Inside a dry steel housing, equipment stands on studs welded to the floor: a valve block on four, an electrical box on four and a float switch on one. With nine per machine that makes 540 a year.

From the floor's upper face, stiffening ribs with flanges rise to 37.7, and both the block and the box lie across them. All the equipment is fixed from above with M6 threads that reach 10 to 12 into the stud. The floor is 4.76 thick with 3 bar of water beneath, so it may not be drilled.

The worst load comes at assembly. A spanner on a hose fitting may push the valve block sideways with up to 1 kN, which its four studs share. The air inside is dry, but condensation is possible.

The height follows from the ribs: 40 mm carries the equipment 2.3 mm above their flanges.

The push of 1 kN puts 250 N sideways on each stud's top, or 10 N m at its foot. A 19.05 mm round has 679 mm³ of section modulus, so the stress is 15 MPa. Strength would allow less, but this diameter gives the block a broad seat and the foot a good length of weld round it.

It is also a stock bar size, so the outside needs no turning: the lathe faces both ends, breaks the edges by 0.5 mm and taps the thread. The M6 thread is 15 mm deep, 3 mm more than the longest screw needs, and blind, so the floor stays whole. S235 welds to the floor without preheating.

The part in OpenSCAD (millimetres):

```openscad
// Floor stud.

$fn = 96;

PITCH = 1;  // M6
STUD_H = 40;
STUD_D = 19.05;
CHAMFER = 0.5;
THREAD_D = 6;
THREAD_DEPTH = 15;
eps = 0.01;

// A round bar about z, chamfered at both ends.
module bar(d, h, chamfer) {
    r = d / 2;
    rotate_extrude()
        polygon([
            [0, 0],
            [r - chamfer, 0],
            [r, chamfer],
            [r, h - chamfer],
            [r - chamfer, h],
            [0, h]
        ]);
}

// A blind thread, down from the origin; its core hole goes three pitches deeper.
module tapped(d, pitch, depth) {
    core = d - pitch;
    floor_z = depth + 3 * pitch;
    rotate_extrude()
        polygon([
            [0, eps],
            [0, -floor_z - 0.3 * core],
            [core / 2, -floor_z],
            [core / 2, -depth],
            [d / 2, -depth],
            [d / 2, eps]
        ]);
}

difference() {
    bar(STUD_D, STUD_H, CHAMFER);
    translate([0, 0, STUD_H])
        tapped(THREAD_D, PITCH, THREAD_DEPTH);
}
```
